- Spans the outboard side of a track unit, from one support arm to the other, and holds the pivot bearing's housing between them.
- Datum: the pivot axis, and distances outward from the belt's middle plane.
- Housing: a round boss, 170 mm outside, its front flush at 385 mm. The bearing in it is spherical, with its middle at 351 mm. A cover on that front takes eight M8 on 202 mm.
- A 12.7 mm stiffener lies behind, round the boss, out to 270 mm on each side.
- Arms: flat faces at 289 mm. Seven M20 each, at x = ±511 (heights 61, 111, 161, 211), ±568 (211), ±598 (149) and ±570 (86). Two 16 mm dowels each, at (±546, 181) and (±548, 53), which must not show in front.
- Load: 150 kN upward at the pivot.
- Mud and stones; it must come off for service.
- 200 a year.

The boss's front and the arms' faces are 96 mm apart in depth. Spacer blocks could fill that, but they add weight and joints. I let one plate step back instead: 19 mm S355MC, laser cut and bent twice at each end by 38 degrees, with a 25 mm inside radius. It must be the MC grade, which is made for cold bending: ordinary S355 this thick wants a radius of about 50 mm. The pads then lie flat on the arms, with their fronts at 308 mm.

It works as a beam. Each end takes 75 kN at about 546 mm. Bending is worst just outside the stiffener, at x = 270, where the moment is 75 x 276 = 20.7 kN m. The plate is 200 mm deep there, which gives about 160 MPa.

The load also twists the plate, because the bearing's middle stands 52.5 mm in front of the pads' middle. That makes the pads' inner ends the weak place. They are 229 mm deep, and the twist of 75 x 52.5 = 3.94 kN m gives 150 MPa of shear there. The 75 kN itself adds 26 MPa. Together that equals 1.73 x 176 = 305 MPa of tension, against a yield of 355 MPa. It holds, but only 14% below yield.

Round the boss the lower edge drops into a keel, to leave steel beneath the 170 mm hole. The dowel holes are blind, 11 mm deep from the back. The bolt holes are 22 mm, and the dowels do the locating.

The part in CadQuery (millimetres):

```python
"""Yoke, drawn as bent, seen from outboard.

y is the height above the ground, with the pivot axis at x = 0, y = 847; z is the distance outward from the belt's middle plane.
"""

import math
import cadquery as cq

T19 = 19.05
CLEARANCE = {8: 9, 10: 11, 12: 13.5, 16: 17.5, 20: 22}
WELD_GAP = 0.4
PIVOT_Z = 847
PIVOT_BOSS_D = 170
COVER_PCD = 202
COVER_SCREWS = 8
YOKE_W, YOKE_PAD_W, YOKE_KNEE_X, YOKE_BEND, YOKE_RADIUS, YOKE_K = 385, 308, 370, 38, 25, 0.43
YOKE_WAIST_Z, YOKE_KNEE_Z, YOKE_PAD_Z = 993, (834, 1037), (862, 1091)
YOKE_BELLY = [(-150, 792, 250), (0, 705, 122), (150, 792, 250)]
PAD_END = [(630, 888, 40), (630, 1034, 15), (586, YOKE_PAD_Z[1], 15)]
YOKE_BOLTS = [*[(511, 908 + 50 * k) for k in range(4)], (568, 1058), (598, 996), (570, 933)]
YOKE_DOWELS = [(546, 1028), (548, 900)]
YOKE_DOWEL = (16, 60)
YOKE_DOWEL_DEPTH = 11


def outline(corners, w):
    """An open line at z = w through corners, each sharp or rounded, with sharp ends."""
    points = [cq.Vector(*c[:2]) for c in corners]
    line = cq.Workplane("XY", origin=(0, 0, w)).moveTo(*corners[0][:2])
    for k in range(1, len(corners)):
        here = points[k]
        if len(corners[k]) < 3:
            line = line.lineTo(here.x, here.y)
            continue
        size = corners[k][2]
        back, on = (points[k - 1] - here).normalized(), (points[k + 1] - here).normalized()
        half = back.getAngle(on) / 2
        reach = size / math.tan(half)
        start, end = here + back * reach, here + on * reach
        crown = here + (back + on).normalized() * (size / math.sin(half) - size)
        line = line.lineTo(start.x, start.y).threePointArc((crown.x, crown.y), (end.x, end.y))
    return line


def drilled(d, depth):
    """A blind hole up from z = 0, with its drill point."""
    return (
        cq.Workplane("XZ")
        .polyline([(0, 0), (d / 2, 0), (d / 2, depth), (0, depth + 0.3 * d)])
        .close()
        .revolve(360, (0, 0), (0, 1))
    )


YOKE_HALF_TAN = math.tan(math.radians(YOKE_BEND / 2))
YOKE_FLAT_X = YOKE_KNEE_X - (YOKE_RADIUS + T19) * YOKE_HALF_TAN
YOKE_SLANT = (YOKE_W - YOKE_PAD_W) / math.sin(math.radians(YOKE_BEND)) - (2 * YOKE_RADIUS + T19) * YOKE_HALF_TAN
YOKE_ALLOWANCE = math.radians(YOKE_BEND) * (YOKE_RADIUS + YOKE_K * T19)
YOKE_CRANK = 2 * YOKE_ALLOWANCE + YOKE_SLANT
YOKE_PAD_X = YOKE_KNEE_X + (YOKE_W - YOKE_PAD_W) / math.tan(math.radians(YOKE_BEND)) + YOKE_RADIUS * YOKE_HALF_TAN
YOKE_HOLES, YOKE_DOWEL_HOLES = ([(s * x, z) for s in (-1, 1) for x, z in holes] for holes in (YOKE_BOLTS, YOKE_DOWELS))


def yoke_middle():
    low, high = YOKE_KNEE_Z
    corners = [(-YOKE_FLAT_X, high), (-YOKE_FLAT_X, low), *YOKE_BELLY, (YOKE_FLAT_X, low), (YOKE_FLAT_X, high)]
    return (
        outline(corners, YOKE_W)
        .threePointArc((0, YOKE_WAIST_Z), (-YOKE_FLAT_X, high))
        .close()
        .moveTo(0, PIVOT_Z)
        .circle((PIVOT_BOSS_D + WELD_GAP) / 2)
        .extrude(-T19)
    )


def pad(inner_x):
    corners = [(inner_x, YOKE_PAD_Z[0]), *PAD_END, (inner_x, YOKE_PAD_Z[1])]
    return outline(corners, YOKE_PAD_W).close().extrude(-T19)


def crank_section(run):
    """The plate's section at a developed length from the start of the crank."""
    first = math.radians(YOKE_BEND) * min(run / YOKE_ALLOWANCE, 1)
    slant = min(max(run - YOKE_ALLOWANCE, 0), YOKE_SLANT)
    tilt = first - math.radians(YOKE_BEND) * max(run - YOKE_ALLOWANCE - YOKE_SLANT, 0) / YOKE_ALLOWANCE
    x = YOKE_FLAT_X + (YOKE_RADIUS + T19) * math.sin(first) + slant * math.cos(first) + YOKE_RADIUS * (math.sin(first) - math.sin(tilt))
    w = YOKE_W - (YOKE_RADIUS + T19) * (1 - math.cos(first)) - slant * math.sin(first) - YOKE_RADIUS * (math.cos(tilt) - math.cos(first))
    low, high = (a + (b - a) * run / YOKE_CRANK for a, b in zip(YOKE_KNEE_Z, YOKE_PAD_Z))
    back_x, back_w = x - T19 * math.sin(tilt), w - T19 * math.cos(tilt)
    return cq.Wire.makePolygon(
        [cq.Vector(*p) for p in ((x, low, w), (x, high, w), (back_x, high, back_w), (back_x, low, back_w))],
        close=True,
    )


end = pad(YOKE_PAD_X)
for start, length, steps in ((YOKE_ALLOWANCE + YOKE_SLANT, YOKE_ALLOWANCE, 4), (YOKE_ALLOWANCE, YOKE_SLANT, 1), (0, YOKE_ALLOWANCE, 4)):
    bend = cq.Solid.makeLoft([crank_section(start + length * k / steps) for k in range(steps + 1)])
    end = end.union(cq.Workplane(obj=bend))

yoke = yoke_middle().union(end).union(end.mirror("YZ"))
yoke = yoke.cut(
    cq.Workplane("XY", origin=(0, 0, YOKE_PAD_W))
    .pushPoints(YOKE_HOLES)
    .circle(CLEARANCE[20] / 2)
    .extrude(-T19)
)
yoke = yoke.cut(
    cq.Workplane("XY", origin=(0, PIVOT_Z, YOKE_W))
    .polarArray(COVER_PCD / 2, 180 / COVER_SCREWS, 360, COVER_SCREWS)
    .circle(8 / 2)
    .extrude(-T19)
)
for x, z in YOKE_DOWEL_HOLES:
    yoke = yoke.cut(drilled(YOKE_DOWEL[0], YOKE_DOWEL_DEPTH).translate((x, z, YOKE_PAD_W - T19)))

result = yoke
```
